One turn of this part lifts a stack of microplates on a pad and swings two holders clear. Datum: shaft axis, y = 0 at the pad's middle, motor at +y.

- Pad: flat face, y -14 to 14, 8 mm above the axis. Rises 34 from 10° to 145°, sinks to 27 by 205°, holds to 230°, is down at 350°. Load 50 N.
- Two steel arms: flat undersides, y 17 to 23.5, 30 mm above the axis. Rise 2.5 from 125° to 163°, hold to 202°, are down at 240°. Load 4 N each.
- Motor shaft: 8 mm, ends at y = 13; key 3 wide, 5.2 from the axis, y 14 to 26.
- Motor wall at y = 27. Its M3 screw heads, 5.7 across and 1.7 high on a 14 mm radius, must stay reachable.
- An 8 mm stub journal enters 12 deep; its collar stops at y = -12.4.

Dry room, 500 a year.

Two motions must never slip against each other, so both lobes are milled from one piece of 6061-T6 about the same reamed bore. Hard anodising takes the rubbing.

The lift lobe's base radius is 8 mm, which leaves 4 mm round the bore. Harmonic ramps keep both outlines convex for flat followers: the tightest radius is about 4.6 mm on the lift lobe and 4.5 mm on the disc of 30 mm radius. A disc radius under about 25.5 mm would undercut.

Lifting takes at most 50 N x 22.7 mm = 1.13 N m. Friction of about 0.2 under the pad, then 25 mm above the axis, adds 50 N x 0.2 x 25 mm = 0.25 N m, so peak torque is about 1.38 N m. On the key's flank that is about 300 N over 12 x 1.2 mm, or 21 MPa. The broached keyway points into the thick side of the lift lobe.

The disc ends at y = 24, short of the screw heads. A 16 mm hub runs on to 26.5 inside their circle. One 6.5 mm hole through the disc, turned to each screw in turn, lets the key and the screw through.

The part in OpenSCAD (millimetres):

```openscad
// Cam.

$fn = 96;

LIFT_RADIUS = 8;
SUPPORT_RADIUS = 30;
LIFT_LAW = [[0, 0], [10, 0], [145, 34], [205, 27], [230, 27], [350, 0], [360, 0]];  // degrees, mm of rise
SUPPORT_LAW = [[0, 0], [125, 0], [163, 2.5], [202, 2.5], [240, 0], [360, 0]];
CAM_BACK = -12.4;
CAM_STEP = 15.5;
CAM_FACE = 24;
CAM_HUB = 26.5;
CAM_SHAFT_D = 8;
CAM_KEY = 3;
KEYWAY_TO = 5.4;
CAM_SCREW_R = 14;
eps = 0.01;

// Extrudes an outline along Y (it lies in x, z).
module slab(start, end) {
    translate([0, end, 0])
        rotate([90, 0, 0])
            linear_extrude(height = end - start)
                children();
}

module rod(d, start, end, z = 0) {
    slab(start, end)
        translate([0, z])
            circle(d = d);
}

function lobe_point(radius, law, angle) =
    let (
        i = [for (j = [0 : len(law) - 2]) if (law[j][0] <= angle && angle < law[j + 1][0]) j][0],
        a0 = law[i][0], h0 = law[i][1],
        a1 = law[i + 1][0], h1 = law[i + 1][1],
        phase = 180 * (angle - a0) / (a1 - a0),
        reach = radius + h0 + (h1 - h0) * (1 - cos(phase)) / 2,
        slope = (h1 - h0) / 2 * sin(phase) * 180 / (a1 - a0)
    )
    [-reach * sin(angle) - slope * cos(angle), reach * cos(angle) - slope * sin(angle)];

// The outline that lifts a flat follower by this law, with harmonic ramps between its points.
module lobe(radius, law) {
    polygon([for (angle = [0 : 359]) lobe_point(radius, law, angle)]);
}

difference() {
    union() {
        slab(CAM_BACK, CAM_STEP) lobe(LIFT_RADIUS, LIFT_LAW);
        slab(CAM_STEP, CAM_FACE) lobe(SUPPORT_RADIUS, SUPPORT_LAW);
        rod(16, CAM_FACE - eps, CAM_HUB);
    }
    rod(CAM_SHAFT_D, CAM_BACK - eps, CAM_HUB + eps);
    rod(6.5, CAM_STEP - eps, CAM_FACE + eps, CAM_SCREW_R);  // turned to each of the motor's screws, it lets key and screw through
    slab(CAM_BACK - eps, CAM_HUB + eps)
        translate([-CAM_KEY / 2, -KEYWAY_TO])
            square([CAM_KEY, KEYWAY_TO]);
}
```
